Pilots draw a battery strap tight by hand, and its outer face is covered with small hooks that are unpleasant to hold. This patch lies on that face and gives the fingers a grip that does not slip. The strap is 25 mm wide and 1.5 mm thick, bends round the battery and must still pass under a plate, so the patch has to be thin and flexible. A hand pulls along the strap with up to 40 N. It is used outdoors in dry weather; one goes on each aircraft, 50,000 a year.

Grip and flexibility both point to rubber, and a flat shape can be cut from sheet with a steel-rule die. I make it 1 mm thick, so it bends with the strap and adds little where the strap passes under the plate.

The patch is 25 mm long and 22 mm wide. On a 25 mm strap that leaves 1.5 mm free along each edge, so the rubber does not overhang and catch. One end is cut on a slant. The patch is held by its stitches, not by its area of about 470 mm². A seam 2 mm inside the edge is about 70 mm long, which at 3 mm a stitch gives 23 stitches, so a 40 N pull puts 1.7 N on each. Rubber stretches and shares the pull unevenly; if only six stitches took it all, each would carry 7 N. Sheet with a tear strength of 20 kN/m, 1 mm thick, tears at about 20 N, so I ask for at least that grade.

It is sewn on, because hooks give glue a poor surface. The corners are rounded to 1.5 mm, and one end of the slant to 6 mm, so that no sharp point can start to peel.

CAD program (FreeCAD, mm):

```python
"""Grip patch."""

import math

import FreeCAD as App
import Part
from FreeCAD import Vector

PATCH_T = 1
PATCH_EDGE = [(12.5, -11, 1.5), (12.5, 11, 1.5), (-12.5, 11, 1.5), (-12.5, -1, 1.5), (3, -11, 6)]


def rounded(corners):
    """The face inside corners (x, y, radius)."""
    points = [Vector(x, y, 0) for x, y, radius in corners]
    arcs = []
    for i, (x, y, radius) in enumerate(corners):
        corner = points[i]
        back = (points[i - 1] - corner).normalize()
        ahead = (points[(i + 1) % len(points)] - corner).normalize()
        half = back.getAngle(ahead) / 2
        setback = radius / math.tan(half)
        middle = corner + (back + ahead).normalize() * (radius / math.sin(half) - radius)
        arcs.append((corner + back * setback, middle, corner + ahead * setback))

    edges = []
    for i, (start, middle, end) in enumerate(arcs):
        edges.append(Part.Arc(start, middle, end).toShape())
        edges.append(Part.LineSegment(end, arcs[(i + 1) % len(arcs)][0]).toShape())
    return Part.Face(Part.Wire(edges))


patch = rounded([(x, -y, r) for x, y, r in PATCH_EDGE]).extrude(Vector(0, 0, PATCH_T))

result = patch
Part.show(result)
```
